Three swivel castors carry the front of a 55 kg indoor robot. The floor there is 1.5 mm stainless sheet, and this part must stop it from bending.

- Lies on the floor sheet. Datum: the robot's centre, y to the rear, in mm.
- Castor stems are M10, 20 mm long from the sheet's underside, at (±160, -202) and (0, -225). Their lock nuts are 11.4 mm high and 16 mm across flats.
- Each wheel touches the floor 20 mm off its stem, in any direction.
- On uneven ground one castor may carry 300 N alone.
- It can be joined to a stainless cross tube whose front face is at y -170, and to two posts whose inner faces are at x ±179.
- A tapering nose in front leaves room to y -277 at the middle.
- Needed: 5 a year.

The middle castor decides the thickness. With its wheel turned forward, 300 N acts at y -245, 75 mm from the cross tube: 22.5 N·m. Spread over a 90 mm strip, that is about 670 MPa in the 1.5 mm floor, which would bend, and 94 MPa in a 4 mm plate.

Stainless 304 welds to the tube, the posts and the floor sheet. The plate is laser cut flat. It fills the 358 mm between the posts and runs back to the tube's face, so its weld lies along the whole rear edge. In front it ends at y -220, except for a tapered tongue to y -245 round the middle stem.

The 11 mm holes clear the M10 stems. Floor and plate take 5.5 mm of each stem and the nut 11.4, so about 3 mm of thread stands out.

CAD program (CadQuery, mm):

```python
"""Castor plate."""

import cadquery as cq

CLEAR = {3: 3.4, 4: 4.5, 5: 5.5, 6: 6.6, 8: 9, 10: 11}  # ISO 273 medium
HALF_W = 200
SKIN = 1
TUBE = 20
POST_X = HALF_W - SKIN - TUBE / 2
INNER_X = POST_X - TUBE / 2
BATTERY_RAIL_Y = (-160, 70)
CASTORS = [(-160, -202), (160, -202)]
MIDDLE_CASTOR = (0, -225)
CASTOR_PLATE_T = 4


def mirrored(half):
    """The corners of a symmetric outline, from those of its right half."""
    return [*half, *((-x, y) for x, y in reversed(half))]


front, tongue, rear = CASTORS[0][1] - 18, MIDDLE_CASTOR[1] - 20, BATTERY_RAIL_Y[0] - TUBE / 2
result = (
    cq.Workplane("XY")
    .polyline(mirrored([(20, tongue), (45, front), (INNER_X, front), (INNER_X, rear)]))
    .close()
    .extrude(CASTOR_PLATE_T)
    .edges("|Z")
    .fillet(3)
    .faces(">Z")
    .workplane(origin=(0, 0, 0))
    .pushPoints([*CASTORS, MIDDLE_CASTOR])
    .hole(CLEAR[10])
)
```
